Facing a single narrow soft finger, this one must keep round fruit from rolling, so it should touch a 20 mm ball at two points. Air works it.
- Datum: underside of its clamp frame, middle of the root; the partner lies toward -y (mm).
- Root: a frame 6 mm thick with a 16.2 mm square hole; above it a seat 21 mm square and 2.5 deep; a spigot 11.8 mm square enters the mouth by 2 mm beyond the seat's rim.
- Vented, it touches the work 35 mm down and 15 mm toward the partner.
- At +110 kPa it should press at least 1.5 N after 14 mm of travel, so that it is the stiffer jaw. At -70 kPa it opens.
- It stands 120 kPa, at up to 300 cycles a minute, three million wanted.
- Unwrapped food; 600 a year.

Two contacts and one air line mean one body with two tips. The tips stand about 12.5 mm apart near their ends, so a 20 mm ball lies on both, and a web ties them together below the body.

This finger has to push on after a long stroke, so I take food-grade silicone at 60 Shore A and only two folds. They run round the sides and the back with walls of 1.6 mm, and stop short of the gripping face. That wall is 6.5 mm thick and hardly stretches, so the finger curls toward it. I estimate 3 N after 14 mm, to be tested along with the life.

Each fold is 5.2 mm thick, which leaves 2 mm for the core between its walls. The core leaves through the 12 mm mouth. Behind each tip an open flute keeps the rubber there thin.

The root is a 16 mm neck, 6 mm long, with a flange 3 mm thick that its seat squeezes by a sixth.

The model, in build123d:

```python
"""Forked finger."""

from build123d import *

FRONT = (0, -1, 0)
UP = (0, 0, 1)
MOUTH, NECK, FLANGE = (12, 2), (16, 4), (19.6, 5.8)
FLANGE_T = 3
NECK_EDGE = 0.4  # radius under the flange; the clamp frame's hole is chamfered as much on both rims
RUBBER_R, PALM_R = 0.45, 0.8  # outer edges; inner corners along the gripping wall
ROOF_T = 2  # rubber between the shoulder and the chamber
COLLAR_T = 6
FORK_HALF, FORK_DEPTH, FORK_L = 8.4, 12, 38.8
CROTCH_HALF, CROTCH_Y, CROTCH_Z = 2.8, -7, -16.5
WAIST_BACK, WAIST_R, WAIST_END = 8.5, 6.5, -19.4  # the body between its folds, set in deeper at the back so that they open by bending
FORK_FACE = [(FORK_HALF, 0, 0), (FORK_HALF + 0.5, WAIST_END, 1), (11.8, -21.5, 1), (14.8, -30, 0.8), (13.6, -31.5, 0.6), (14, -34.5, 1.5),
             (10.3, -FORK_L, 1.2), (6.4, -37, 1.2), (6.2, -32, 3), (CROTCH_HALF, -22, 6), (CROTCH_HALF, CROTCH_Z, 0.8)]
FORK_SIDE = [(-FORK_DEPTH, 0, 0), (-FORK_DEPTH, -22, 8), (-15, -33, 4), (-15, -36.5, 1.5), (-12.3, -41, 0), (-6.5, -41, 0), (-2.5, -32.5, 1),
             (1, -31, 1), (8, -21.5, 1), (FORK_DEPTH, -18.5, 2), (FORK_DEPTH + 0.8, 0, 0)]
FORK_WEB = [(CROTCH_Y, WAIST_END, 0), (-3, -23, 2), (5.5, -23, 2), (WAIST_BACK, WAIST_END, 0)]  # ties the tips
FLUTE_X, FLUTE_W, FLUTE_Y, FLUTE_Z = 8.9, 2.6, -6, -23  # an open flute behind each tip keeps its walls thin
FORK_WEB_HALF = 4
FOLDS = [(-5.9, 12), (-14.4, 12.4)]  # height of the middle, half width
FOLD_T, FOLD_BACK, FOLD_R, FOLD_CREST, FOLD_ROOT = 5.2, 20, 11.5, 1.9, 1.2  # thick enough for a core between two walls
FOLD_WALL, FOLD_INSIDE, FORK_PALM_Y = 1.6, (0.95, 2.2), -5.5  # the folds are hollow: wall, inner radii, inside of the gripping wall
FOLD_NOSE = [(FORK_HALF, -FORK_DEPTH, 0.6), (10.8, 0.6 - FORK_DEPTH, 2), (13, 4 - FORK_DEPTH, 0), (13, 2 * FORK_DEPTH, 0)]  # (x, y): they end at the plain face
FORK_PANEL = [(-9, -1.8, 0.6), (-10.5, -7.4, 0.6), (1, -7.4, 0.6), (5.5, -1.8, 0.6)]
FORK_PANEL_DEPTH = 0.6


def outline(corners, plane=Plane.XY):
    """A face through corners (u, v, radius)."""
    with BuildSketch(plane) as sketch:
        turning = sum(a[0] * b[1] - b[0] * a[1] for a, b in zip(corners, corners[1:] + corners[:1]))
        Polygon(*[c[:2] for c in (corners if turning > 0 else corners[::-1])], align=None)
        for u, v, radius in corners:
            if radius:
                fillet(sketch.vertices().sort_by_distance((u, v, 0))[0], radius)
    return sketch.sketch


def both_sides(half):
    return half + [(-u, v, radius) for u, v, radius in reversed(half)]


def oblong(width, height, radius, u=0, v=0):
    return [(u + a * width / 2, v + b * height / 2, radius) for a, b in ((-1, -1), (1, -1), (1, 1), (-1, 1))]


def square(size):
    return oblong(size[0], *size)


def upright(y):
    """The (x, z) plane at y; it faces the front."""
    return Plane.XZ.offset(-y)


def rim(part, way):
    """The outer edges of the face that lies furthest that way."""
    return part.faces().sort_by(Axis((0, 0, 0), way))[-1].outer_wire().edges()


def finger_root(length):
    """The neck that passes the clamp frame, with its flange."""
    with BuildPart() as root:
        extrude(outline(square(NECK)), length)
        extrude(outline(square(FLANGE), Plane.XY.offset(length)), FLANGE_T)
        fillet(root.faces().filter_by(Axis.Z).sort_by(Axis.Z)[1].inner_wires().edges(), NECK_EDGE)
    return root.part


def finger_section(half, back, radius, level, front=-3 * FORK_DEPTH):
    """A finger's section: round at the back, and running on past the gripping face."""
    return outline(both_sides([(half, front, radius), (half, back, radius)]), Plane.XY.offset(level))


def inner_rims(part):
    """The inner edges of a part's level faces."""
    return [edge for face in part.faces().filter_by(Axis.Z) for wire in face.inner_wires() for edge in wire.edges()]


def folded(folds, waists, crest, root):
    """Rounded folds, blended into the waists between them; each is (bottom, top, half width, back, radius)."""
    with BuildPart() as stack:
        for bottom, top, *sizes in folds:
            extrude(finger_section(*sizes, bottom, -4 * FORK_DEPTH), top - bottom)
        fillet(stack.faces().filter_by(Axis.Z).edges(), crest)
        for bottom, top, *sizes in waists:
            extrude(finger_section(*sizes, bottom), top - bottom)
        fillet(inner_rims(stack), root)
    return stack.part


def fork_form():
    """The forked finger's outside, below its shoulder: two folds run round the sides and the back, and leave the gripping face plain."""
    folds = [(z - FOLD_T / 2, z + FOLD_T / 2, half, FOLD_BACK, FOLD_R) for z, half in FOLDS]
    with BuildPart() as bellows:
        add(folded(folds, [(WAIST_END, 0, FORK_HALF, WAIST_BACK, WAIST_R)], FOLD_CREST, FOLD_ROOT))
        extrude(outline(both_sides(FOLD_NOSE)), WAIST_END, mode=Mode.INTERSECT)
        extrude(outline(both_sides([FORK_FACE[-1], (CROTCH_HALF, -FORK_L, 0)]), upright(CROTCH_Y)), FORK_DEPTH, mode=Mode.SUBTRACT)
    with BuildPart() as form:
        extrude(outline(both_sides(FORK_FACE), Plane.XZ), FORK_L, both=True)
        extrude(outline(FORK_SIDE, Plane.YZ), FORK_L, both=True, mode=Mode.INTERSECT)
        broad = [face for face in form.faces() if abs(face.normal_at().Y) > 0.01]
        fillet([edge for face in broad for edge in face.edges() if abs(edge.tangent_at().X) < 0.9999 or abs(edge.center().Z - CROTCH_Z) < 0.01], RUBBER_R)
        split(bisect_by=Plane.XY.offset(WAIST_END), keep=Keep.BOTTOM)
        add(bellows.part)
        extrude(outline(FORK_WEB, Plane.YZ), FORK_WEB_HALF, both=True)
        (x0, z0, _), (x1, z1, _) = FORK_FACE[2:4]
        for side in (1, -1):
            flute = oblong(FLUTE_W, 2 * FORK_DEPTH, 1.2, side * FLUTE_X, FLUTE_Y + FORK_DEPTH)
            extrude(outline(flute, Plane.XY.offset(FLUTE_Z)), -FORK_L, mode=Mode.SUBTRACT)
            pad = Plane((side * (x0 - FORK_PANEL_DEPTH), 0, z0), (0, side, 0), (side * (z0 - z1), 0, x1 - x0))
            extrude(outline([(side * u, v, radius) for u, v, radius in FORK_PANEL], pad), 2, dir=(side, 0, 0), mode=Mode.SUBTRACT)
    return form.part


def fork_room():
    """Its air space: one open chamber that reaches into both folds."""
    gap = FOLD_T / 2 - FOLD_WALL
    folds = [(z - gap, z + gap, half - FOLD_WALL, FOLD_BACK - FOLD_WALL, FOLD_R - FOLD_WALL) for z, half in FOLDS]
    waist = (FOLDS[-1][0], -ROOF_T, FORK_HALF - FOLD_WALL, WAIST_BACK - FOLD_WALL, WAIST_R - FOLD_WALL)
    with BuildPart() as room:
        add(folded(folds, [waist], *FOLD_INSIDE))
        fillet(rim(room, UP), 0.85)
        split(bisect_by=upright(FORK_PALM_Y), keep=Keep.BOTTOM)
        fillet(rim(room, FRONT), PALM_R)
        extrude(outline(square(MOUTH), Plane.XY.offset(COLLAR_T + FLANGE_T)), -FLANGE_T - COLLAR_T - ROOF_T - 1)
    return room.part


form = fork_form()
room = fork_room()
neck = COLLAR_T

with BuildPart() as finger:
    add([form, finger_root(neck)])
    add(room, mode=Mode.SUBTRACT)

result = finger.part
```
